A drone's sensor head slides in sideways under the belly, on two rails. This is the rear one, and it also holds the sprung catch.

Datum: z = 0 is the belly's underside, above the middle of the head's carrier; x points to port, where the carrier enters, and y aft. The carrier's brim is 1.21 mm thick, lies against the belly, spans x = ±55 when home and ends at y = 45.5. Its wall stands at y = 34, with a 5 mm hole at x = 0, z = -14. The catch is a bought index plunger: M8 x 1 body 15 mm long, 4 mm pin projecting 4 mm. M4 screws come through the belly at (±50, 50). An M4 thumb screw at (-48, 40) must push the brim up.

In a hard landing 45 N pulls down on the rail. Expect dust and frequent swaps. 150 a year.

The brim's ledge, the end stop and the plunger's seat must line up, so I mill all three from one piece of 6061 bar.

The rail is 18.5 mm wide and 5.5 mm high. A rebate 1.5 mm deep gives the 1.21 mm brim room to slide, and the thumb screw takes up the rest. The rebate is closed at x = -55, which is the stop. At the port end its wall flares by 4 mm and its floor falls away at 30 degrees, so the brim finds its way in without aiming.

The ledge under the brim is 4 mm thick and overhangs 10 mm. The thumb screw lifts the brim off it, so the load comes in at the screw, 6 mm from the ledge's root. Tightened by hand to about 0.3 N m, the screw pushes with some 375 N; the landing's 45 N makes that 420 N at most. Spread over about 16 mm of ledge, the stress is about 60 MPa, and 6061-T6 yields at about 275; thread depth matters more than strength.

A lug 16 mm wide and 8 mm thick hangs to z = -21 and is tapped M8 x 1 at z = -14. With the plunger's shoulder on the lug's rear face at y = 50, the pin's tip reaches y = 31, through the carrier's wall.

The part in FreeCAD (millimetres):

```python
"""Catch rail. The rear rail, with a lug for the sprung catch."""

import FreeCAD as App
import Part
from FreeCAD import Vector

MOUNT_SQUARE = 100
RAIL_IN, RAIL_OUT, RAIL_H, RAIL_SLOT, RAIL_PLAY, RAIL_CORNER = 36, 54.5, 5.5, 1.5, 0.5, 2.5
RAIL_BACK, RAIL_THROAT, RAIL_MOUTH, RAIL_FLARE, RAIL_BEVEL, LEAD_IN = -60, 63, 69, 4, 2, 30  # the cradle enters from +x
BRIM_L = 110
BRIM = 45.5
LOCK_SCREW_X = -48
LOCK_SCREW_Y = 40
CATCH_Y = 50
CATCH_DROP = 14
CATCH_LUG = (16, 8, 21)
CATCH_THREAD = 8

RAIL_HOLES = [(-MOUNT_SQUARE / 2, MOUNT_SQUARE / 2), (MOUNT_SQUARE / 2, MOUNT_SQUARE / 2), (LOCK_SCREW_X, LOCK_SCREW_Y)]


def prism(points, depth):
    """Extrudes the outline down from z = 0."""
    vectors = [Vector(x, y, 0) for x, y in points]
    return Part.Face(Part.makePolygon(vectors + vectors[:1])).extrude(Vector(0, 0, -depth))


def lead_in(shape, x, z):
    """Cuts a bevel into the shape, which falls toward +x and ends at this x and z."""
    waste = Part.makeBox(40, RAIL_OUT + 6, 20, Vector(-20, 0, 0))
    waste.Placement = App.Placement(Vector(x, 0, z), App.Rotation(Vector(0, 1, 0), LEAD_IN))
    return shape.cut(waste)


def rail_outline():
    return prism([(RAIL_BACK, RAIL_IN), (BRIM_L / 2, RAIL_IN), (RAIL_MOUTH, RAIL_IN + RAIL_BEVEL), (RAIL_MOUTH, RAIL_OUT), (RAIL_BACK, RAIL_OUT)], RAIL_H)


def rail_rebate():
    """Closed at the back, where the brim stops, and flared at the mouth; it runs out past the rail's edges."""
    wall, inside, outside, beyond = BRIM + RAIL_PLAY, RAIL_IN - 6, RAIL_OUT + 6, RAIL_MOUTH + 6
    rebate = prism([(-BRIM_L / 2, inside), (beyond, inside), (beyond, outside), (RAIL_THROAT, outside), (RAIL_THROAT, wall + RAIL_FLARE),
                    (BRIM_L / 2, wall), (-BRIM_L / 2, wall)], RAIL_SLOT)
    upright = [e for e in rebate.Edges if e.BoundBox.ZLength > RAIL_SLOT / 2]
    return rebate.makeFillet(RAIL_CORNER, upright)


def rail():
    """z = 0 lies on the belly plate, and the origin over the cradle's middle."""
    bar = rail_outline().cut(rail_rebate())
    bar = lead_in(bar, RAIL_MOUTH, -RAIL_SLOT - RAIL_BEVEL)
    for x, y in RAIL_HOLES:
        bar = bar.cut(Part.makeCylinder(4 / 2, RAIL_H + 2, Vector(x, y, -RAIL_H - 1)))
    return bar


plain = rail()
lug = Part.makeBox(CATCH_LUG[0], CATCH_LUG[1], CATCH_LUG[2] - RAIL_H,
                   Vector(-CATCH_LUG[0] / 2, CATCH_Y - CATCH_LUG[1], -CATCH_LUG[2]))
lug = lug.cut(Part.makeCylinder(CATCH_THREAD / 2, CATCH_Y + 1, Vector(0, 0, -CATCH_DROP), Vector(0, 1, 0)))

result = plain.fuse(lug).removeSplitter()
Part.show(result)
```
